- Job: closes the opening in a drone's flank through which the crew reaches the camera's memory card. It opens without tools.
- Datum: centre of the opening, on the flat seat round it; "out" is away from the fuselage.
- Opening: 106 mm long, 72 mm high, corners R10. The recess round it is 114.6 x 80.6 mm, corners R14.3.
- Two M3 threaded inserts lie flush with the seat, 50 mm ahead of and behind the datum, on tongues 9 mm wide.
- A foam gasket 1.5 mm thick lies on the seat and seals when squeezed by a third.
- The fuselage's curved outer surface lies 3 to 7 mm out from the seat; the hatch continues it.
- Light rain, dust, paint on the outside. Yearly need: 40.

The hatch has to squeeze the foam evenly, whoever tightens the screws. Its screw columns therefore go right down to the inserts and the tongues round them, and stop there, while the rim ends 1 mm above the seat. At the columns the 1.5 mm foam is always squeezed by a third, and the thin rim isn't bent by an eager hand.

Between the columns rim and skin alone would be too limp. Soft closed-cell foam squeezed so far pushes back with about 0.03 N/mm², which makes 0.19 N/mm on the 3.2 mm strips of both long sides together. Over 100 mm they, with about 190 mm⁴ and 1700 N/mm², would bow by 5 x 0.19 x 100⁴ / (384 x 1700 x 190) = 0.8 mm. That is more than the 0.5 mm of squeeze, so the long sides couldn't be trusted to keep rain out. The hatch therefore has a rib 2 mm thick all round inside the opening, 1 mm clear of the opening's edge and the tongues, joined to rim and columns above the gasket and reaching 10 mm in from the seat. With some 3100 mm⁴ the same sum gives 0.05 mm, which leaves the foam 0.45 mm of its squeeze halfway between the columns. The camera, 15 mm in from the seat, stays 5 mm clear of the rib.

Sintered PA12 suits it: the outside follows a double curve, the inside is hollow, and 40 a year don't repay a mould. The skin is 0.8 mm, on a solid rim 7 mm wide: its outer 4 mm cover the gasket, and its inner 3 mm carry the rib. The outline, 114 x 80 mm, leaves 0.3 mm all round in the recess for paint and the scatter of sintering.

The columns are 8 mm across, narrowing to 6 mm where they pass the gasket. They end 8 mm above the seat, 1 to 3 mm proud of the skin, so a thumb screw's head has a flat seat and fingers can grip it. Their holes are 3.6 mm, for M3.

The model, in build123d:

```python
"""Payload hatch. Gives the camera's card to a hand, and lets the camera out.

Drawn in its place on the aircraft: x points out, y aft and z up, and the brief's datum lies at (65, 143, 117).
"""

import math
from bisect import bisect
from functools import cache
from itertools import accumulate
from build123d import *

M3_CLEAR = 3.4
TAIL_Z = 161
HULL_ROWS = [
    (-152, 2, 49, 55, 2, 2, 52),
    (-146, 11, 43, 76, 2, 2, 54),
    (-132, 22, 36, 114, 2.1, 2, 58),
    (-110, 35, 25, 157, 2.2, 2, 68),
    (-80, 48, 9, 196, 2.3, 2, 82),
    (-46, 58, 0, 223, 2.4, 2.1, 95),
    (-15, 63, 14, 239, 2.5, 2.6, 105),
    (25, 66, 38, 252, 2.5, 3.4, 112),
    (100, 70, 41, 261, 2.6, 4.2, 118),
    (200, 72, 41, 259, 2.6, 4.2, 125),
    (270, 66, 51, 249, 2.6, 3.8, 132),
    (350, 53, 73, 233, 2.4, 3.2, 142),
    (450, 36, 103, 209, 2.2, 2.6, 151),
    (540, 22, 131, 187, 2, 2.2, 158),
    (590, 14, 147, 175, 2, 2, TAIL_Z),
]
FAIRING_WALL = 0.8
FRAME = 1.2
NOSE_SEAM = -15
CONE_SEAM = 285
LUG_SIZE = 9
HATCH_Y, HATCH_Z, HATCH_OPENING, HATCH_CORNER, HATCH_RIM = 143, 117, (106, 72), 10, 4  # in the port flank
HATCH_SEAT_X = 65
HATCH_GAP = 1
HATCH_SCREW_Y = 50
HATCH_SCREW_X = 73
HATCH_RIB_PLAY, HATCH_RIB, HATCH_RIB_DEPTH = 1, 2, 10  # clear of opening and tongues, thickness, reach in from the seat
BASE = (Align.CENTER, Align.CENTER, Align.MIN)


def steps(first, last, count):
    return [first + (last - first) * k / (count - 1) for k in range(count)]


def row_at(rows, at, straight=False):
    """The row at any station, on curves that pass through the given rows and never overshoot them."""
    rates = [[(v - u) / (b[0] - a[0]) for u, v in zip(a, b)] for a, b in zip(rows, rows[1:])]
    slopes = [rates[0], *([2 * p * q / (p + q) if p * q > 0 else 0 for p, q in zip(a, b)] for a, b in zip(rates, rates[1:])), rates[-1]]
    k = min(max(bisect([row[0] for row in rows], at) - 1, 0), len(rows) - 2)
    span = rows[k + 1][0] - rows[k][0]
    t = (at - rows[k][0]) / span
    if straight:
        return tuple(a + t * (b - a) for a, b in zip(rows[k], rows[k + 1]))
    return tuple((1 + 2 * t) * (1 - t) ** 2 * a + t * t * (3 - 2 * t) * b + span * t * (1 - t) * ((1 - t) * p - t * q)
                 for a, b, p, q in zip(rows[k], rows[k + 1], slopes[k], slopes[k + 1]))


def curve(points, ways=None):
    return Edge.make_spline(points, ways, parameters=list(range(len(points))), scale=False)


def hull_half(y):
    """Points on the port half of the fuselage's section, evenly spaced from top to bottom."""
    _, half, z0, z1, above, below, mid = row_at(HULL_ROWS, y)
    fine = []
    for turn in steps(math.pi / 2, -math.pi / 2, 241):
        high, power = (z1 - mid, above) if turn > 0 else (mid - z0, below)
        reach = (abs(math.cos(turn)) ** power + abs(math.sin(turn)) ** power) ** (-1 / power)
        fine.append(Vector(half * reach * math.cos(turn), y, mid + high * reach * math.sin(turn)))
    # Tight corners count as extra length, so that they get more points
    bends = [0, *((b - a).get_angle(c - b) for a, b, c in zip(fine, fine[1:], fine[2:]))]
    run = [0, *accumulate((b - a).length + bend * half / 100 for a, b, bend in zip(fine, fine[1:], bends))]
    spots = [(bisect(run, s) - 1, s) for s in steps(0, run[-1], 21)[1:-1]]
    return [fine[0], *(fine[i] + (fine[i + 1] - fine[i]) * ((s - run[i]) / (run[i + 1] - run[i])) for i, s in spots), fine[-1]]


def hull_section(y, wall=0, square=True):
    """The fuselage's outline at y, set in by wall: square to the skin, or else within the section."""
    points = hull_half(y)
    if wall:
        beside = [Vector(-points[1].X, y, points[1].Z), *points, Vector(-points[-2].X, y, points[-2].Z)]
        inward = [Vector(b.Z - a.Z, 0, a.X - b.X).normalized() for a, b in zip(beside, beside[2:])]
        slopes = [(behind - p).dot(n) / 0.2 if square else 0 for p, behind, n in zip(points, hull_half(y + 0.2), inward)]
        points = [p + n * wall * math.hypot(1, slope) for p, n, slope in zip(points, inward, slopes)]
    ways = [Vector((points[1] - points[0]).length, 0, 0), Vector(-(points[-1] - points[-2]).length, 0, 0)]
    return Wire([curve(points, ways), curve([Vector(-p.X, y, p.Z) for p in points[::-1]], ways[::-1])])


def hull(stations, wall=0):
    return Solid.make_loft([hull_section(y, wall) for y in stations])


HATCH = Plane((HATCH_SEAT_X, HATCH_Y, HATCH_Z), x_dir=(0, 1, 0), z_dir=(1, 0, 0))
HATCH_SCREWS = [HATCH.location * Pos(side * HATCH_SCREW_Y, 0) for side in (-1, 1)]


def hatch_outline(grow, lobes=False):
    """The payload hatch's opening, grown all round, with or without the lobes for its two screws."""
    with BuildSketch() as outline:
        RectangleRounded(*(size + 2 * grow for size in HATCH_OPENING), HATCH_CORNER + grow)
        if lobes:
            with GridLocations(2 * HATCH_SCREW_Y + LUG_SIZE, 0, 2, 1):
                SlotCenterToCenter(LUG_SIZE, LUG_SIZE - 2 * grow, mode=Mode.SUBTRACT)
    return outline.sketch


def hatch_prism(grow, first, last, lobes=False):
    with BuildPart() as part:
        with BuildSketch(HATCH.offset(first)):
            add(hatch_outline(grow, lobes))
        extrude(amount=last - first)
    return part.part


@cache
def cabin(wall=0):
    """The fuselage between nose and tail cone, or with a wall the room between its end frames."""
    return hull(steps(NOSE_SEAM + FRAME * bool(wall), CONE_SEAM - FRAME * bool(wall), 16), wall)


with BuildPart() as hollow:
    add(hatch_prism(-HATCH_RIB_PLAY - HATCH_RIB, -HATCH_RIB_DEPTH - 1, 15, lobes=True))
    add(cabin(FAIRING_WALL), mode=Mode.INTERSECT)
with BuildPart() as part:
    add(hatch_prism(HATCH_RIM, HATCH_GAP, 15))
    add(cabin(), mode=Mode.INTERSECT)
    add(hatch_prism(-HATCH_RIB_PLAY, -HATCH_RIB_DEPTH, HATCH_GAP + 1, lobes=True))  # hollowed out, it leaves the rib that keeps the foam from bowing the hatch
    add(hollow.part, mode=Mode.SUBTRACT)
    with Locations(*HATCH_SCREWS):
        with Locations((0, 0, HATCH_GAP + 1)):
            Cylinder(4, HATCH_SCREW_X - HATCH_SEAT_X - HATCH_GAP - 1, align=BASE)
        Cylinder(3, HATCH_GAP + 1, align=BASE)  # bears on the insert, and so limits the squeeze
        Cylinder(M3_CLEAR / 2 + 0.1, 15, align=BASE, mode=Mode.SUBTRACT)

result = part.part
```
